Each front wheel of a radio-controlled truck is guided by a lower arm and by this upper one, which locates the top of the wheel's carrier. It swings on a 4 mm pin through two lugs, whose outer faces are 31.5 mm apart at the pin. From the middle of that pin, the centre of a 10 mm pivot ball lies 110.9 mm outward and 3.4 mm rearward. The ball must turn freely in every direction and be replaceable. A shock spring 25 mm across passes about 52 mm out from the pin, with its axis 32 mm ahead of the pin's middle. A landing with 150 N on the wheel presses the arm endways with about 103 N, and stones strike it. The left and right sides together need 20,000 a year.

The load is mostly endways and small, so toughness against stones matters more than stiffness. I mould the arm in unfilled PA6, which also lets the ball snap in: the socket's mouth is 9.6 mm for a 10 mm ball.

The arm is a wishbone, 44.8 mm wide over its knuckles and tapering to the ball. That spreads braking loads over both lugs and leaves the spring's path free. It is 9 mm deep, with a pocket in each face down to a 3 mm web, so the walls stay thin enough to mould evenly.

Both faces are alike about the middle plane. Turned over, the same arm fits the other side with the ball still 3.4 mm to the rear, so one mould does for left and right. It parts through that plane, and two slides core the 4.2 mm hole for the pin. The eye is 16 mm across, which leaves about 3 mm round the ball.

CAD program (FreeCAD, mm):

```python
"""Upper arm."""

import FreeCAD as App
import Part
from FreeCAD import Vector
from math import hypot, radians, sqrt, tan

DRAFT = 0.6
SLOPE = tan(radians(DRAFT))
TYRE_R = 76
DRIVE_Z = 90
OUTPUT_CUP = 28
BALL_D = 10
EYE_D = 16
EYE_T = 5
SNAP_LIP = 1.55
KINGPIN_Y = 138
CASTER = 8
ARM_RISE = 24
LUG_X = 16
KNUCKLE = 6.4
PIN_D = 4
ARM_L = hypot(KINGPIN_Y - OUTPUT_CUP, DRIVE_Z - TYRE_R)
CASTER_X = ARM_RISE * tan(radians(CASTER))

X_AXIS = Vector(1, 0, 0)
Z_AXIS = Vector(0, 0, 1)


def with_mirror(shape, normal):
    """Shape joined to its mirror image across the origin."""
    return shape.fuse(shape.mirror(Vector(0, 0, 0), normal))


def rounded_rect(x0, x1, y0, y1, z, r):
    """Rectangular wire with round corners."""
    corners = [(x1 - r, y1 - r, 0), (x0 + r, y1 - r, 90), (x0 + r, y0 + r, 180), (x1 - r, y0 + r, 270)]
    arcs = [Part.makeCircle(r, Vector(x, y, z), Z_AXIS, a, a + 90) for x, y, a in corners]
    edges = []
    for i, arc in enumerate(arcs):
        edges += [Part.makeLine(arcs[i - 1].Vertexes[-1].Point, arc.Vertexes[0].Point), arc]
    return Part.Wire(edges)


def block(x0, x1, y0, y1, height, r=0.5):
    """Drafted block, largest at the bottom."""
    inset = SLOPE * height
    base = rounded_rect(x0, x1, y0, y1, 0, r)
    top = rounded_rect(x0 + inset, x1 - inset, y0 + inset, y1 - inset, height, r)
    return Part.makeLoft([base, top], True, True)


def tapered_prism(points, height, taper):
    """Prism on a convex counterclockwise outline, narrowing upwards."""
    inset = height * tan(radians(taper))
    top = []
    for a, b, c in zip(points[-1:] + points[:-1], points, points[1:] + points[:1]):
        u = (b - a).normalize()
        v = (c - b).normalize()
        top.append(b + (v - u) * (inset / u.cross(v).z) + Vector(0, 0, height))
    loops = [points, top]
    loops += [[points[i - 1], points[i], top[i], top[i - 1]] for i in range(len(points))]
    faces = [Part.Face(Part.makePolygon(loop + loop[:1])) for loop in loops]
    return Part.makeSolid(Part.makeShell(faces))


def socket(x, y):
    """Seat that a pivot ball snaps into."""
    r = BALL_D / 2 + 0.05
    mouth = sqrt(r * r - SNAP_LIP * SNAP_LIP)
    lower = Vector(mouth, 0, -SNAP_LIP)
    upper = Vector(mouth, 0, SNAP_LIP)
    arc = Part.Arc(lower, Vector(r, 0, 0), upper).toShape()
    outline = Part.makePolygon([
        upper,
        Vector(mouth + 1.2, 0, SNAP_LIP + 1.2),
        Vector(0, 0, SNAP_LIP + 1.2),
        Vector(0, 0, -SNAP_LIP - 1.2),
        Vector(mouth + 1.2, 0, -SNAP_LIP - 1.2),
        lower,
    ])
    profile = Part.Face(Part.Wire([arc] + outline.Edges))
    return profile.revolve(Vector(0, 0, 0), Z_AXIS, 360).translated(Vector(x, y, 0))


def arm_ends(neck, width, x):
    """Knuckles and eye of a wishbone; y runs from the hinge pin to the ball, which stands at x to give the caster."""
    out = LUG_X + KNUCKLE
    knuckle = with_mirror(block(LUG_X + 1.4, out, 0, 10.8, neck / 2), Z_AXIS)
    knuckle = knuckle.fuse(Part.makeCylinder(5, KNUCKLE, Vector(LUG_X, 0, 0), X_AXIS))
    knuckles = with_mirror(knuckle, X_AXIS)
    eye = Part.makeCylinder(EYE_D / 2, EYE_T, Vector(x, ARM_L, -EYE_T / 2))
    eye = eye.fuse(Part.makeBox(width, 13, EYE_T, Vector(x - width / 2, ARM_L - 13, -EYE_T / 2)))
    return knuckles.fuse(eye).removeSplitter()


out, end = LUG_X + KNUCKLE, ARM_L - 12

outline = [(out, 8), (out, 12), (CASTER_X + 5.5, end), (CASTER_X - 5.5, end), (-out, 12), (-out, 8)]
arm = with_mirror(tapered_prism([Vector(x, y, 0) for x, y in outline], 4.5, 1), Z_AXIS)

outline = [(19.2, 11), (CASTER_X + 3, end - 2.5), (CASTER_X - 3, end - 2.5), (-19.2, 11), (19.2, 11)]
pocket = Part.Face(Part.makePolygon([Vector(x, y, 1.5) for x, y in outline])).extrude(Vector(0, 0, 3.5))
pocket = pocket.makeFillet(2, [e for e in pocket.Edges if e.BoundBox.ZLength > 1])
pockets = with_mirror(pocket, Z_AXIS)

pin = Part.makeCylinder((PIN_D + 0.2) / 2, 60, Vector(-30, 0, 0), X_AXIS)

result = arm.cut(pockets).fuse(arm_ends(4.4, 11, CASTER_X)).removeSplitter()
result = result.cut(socket(CASTER_X, ARM_L)).cut(pin)
Part.show(result)
```
